A holding brake grips a 3 mm thick disc, and this part must link that disc to the motor shaft while letting it float endways. The disc has an internal 30-tooth spline, module 1.25, 20 degrees, and lies 10 to 13 mm behind the shaft shoulder that locates the part. The shaft's seat is 20.03 mm, with a 6 x 14 mm round-ended key standing 2.5 mm above it. Fixed and moving plates round the part have 42 mm bores; from 18 mm behind the shoulder a brake body narrows to 37 mm. The torque is 6.9 N m. During assembly the disc is pushed on from behind, unseen. Build rate: 4,000 a year.

External teeth on a short ring can be hobbed straight through, so the part is turned from C45 tube, broached for the key and hobbed while held on its bore.

The 40 mm tips leave 1 mm to the plates' bores. They would not enter the 37 mm brake body, so the hub stops at 16 mm, 2 mm short of it, and still reaches 3 mm past the disc. The teeth are thinned by 0.1 mm so that the disc slides freely. A 1 mm chamfer on the tips helps it find the teeth blind.

The key is loaded harder than the spline: 6.9 N m at 10 mm is 690 N on 8 x 2.5 mm of straight flank, about 35 MPa, which C45 takes unhardened. At the keyway's corners 4 mm of metal remains below the tooth roots. The 20.00 mm bore presses on the shaft by 0.03 mm.

CAD program (CadQuery, mm):

```python
"""Brake hub."""

import math
import cadquery as cq

LEAD_IN = 0.5
HUB_KEY = (6, 6, 14, 3.5, 2.8)
SPLINE_MODULE, SPLINE_TEETH, SPLINE_PLAY, SPLINE_CHAMFER = 1.25, 30, 0.1, 1
SPLINE_D = SPLINE_MODULE * (SPLINE_TEETH + 2)
BRAKE_HUB_BORE = 20
BRAKE_HUB_L = 16


def polar(radius, angle):
    return radius * math.cos(math.radians(angle)), radius * math.sin(math.radians(angle))


def ring_section(od, bore, length, outer=LEAD_IN, inner=LEAD_IN):
    """Half section of a ring that is chamfered outside and in at both ends."""
    R, r = od / 2, bore / 2
    points = [(r + inner, 0), (R - outer, 0), (R, outer), (R, length - outer), (R - outer, length), (r + inner, length), (r, length - inner), (r, inner)]
    return cq.Workplane("XZ").polyline(points).close()


def flank(module, teeth, shift, thinning, radii):
    """(radius, half angle) of a 20 degree involute tooth at each of the radii."""
    pitch, alpha = module * teeth / 2, math.radians(20)
    half = (module * (math.pi / 2 + 2 * shift * math.tan(alpha)) - thinning) / (2 * pitch) + math.tan(alpha) - alpha
    rolls = [math.acos(min(pitch * math.cos(alpha) / r, 1)) for r in radii]
    return [(r, math.degrees(half - math.tan(a) + a)) for r, a in zip(radii, rolls)]


def gear_outline(module, teeth, shift, thinning):
    """External teeth, the first one centred on +x, drawn a little past the tip circle so that the blank forms the tips."""
    root, tip = module * (teeth / 2 + shift - 1.25), module * (teeth / 2 + shift + 1.05)
    start = max(module * teeth / 2 * math.cos(math.radians(20)), root + 0.4 * module)
    side = flank(module, teeth, shift, thinning, (start, (start + tip) / 2, tip))
    foot, step = side[0][1] + math.degrees(0.2 * module / root), 360 / teeth
    outline = cq.Workplane("XY").moveTo(*polar(root, -foot))
    for a in (step * i for i in range(teeth)):
        rising, falling = [polar(r, a - h) for r, h in side], [polar(r, a + h) for r, h in side[::-1]]
        outline = (
            outline.lineTo(*rising[0])
            .threePointArc(rising[1], rising[2])
            .lineTo(*falling[0])
            .threePointArc(falling[1], falling[2])
            .lineTo(*polar(root, a + foot))
            .threePointArc(polar(root, a + step / 2), polar(root, a + step - foot))
        )
    return outline.close()


blank = ring_section(SPLINE_D, BRAKE_HUB_BORE, BRAKE_HUB_L, SPLINE_CHAMFER).revolve(360, (0, 0), (0, 1))
teeth = gear_outline(SPLINE_MODULE, SPLINE_TEETH, 0, SPLINE_PLAY).extrude(BRAKE_HUB_L)
keyway = cq.Workplane("XY").box(BRAKE_HUB_BORE / 2 + HUB_KEY[4], HUB_KEY[0], BRAKE_HUB_L, centered=(False, True, False))

result = blank.intersect(teeth).cut(keyway)
```
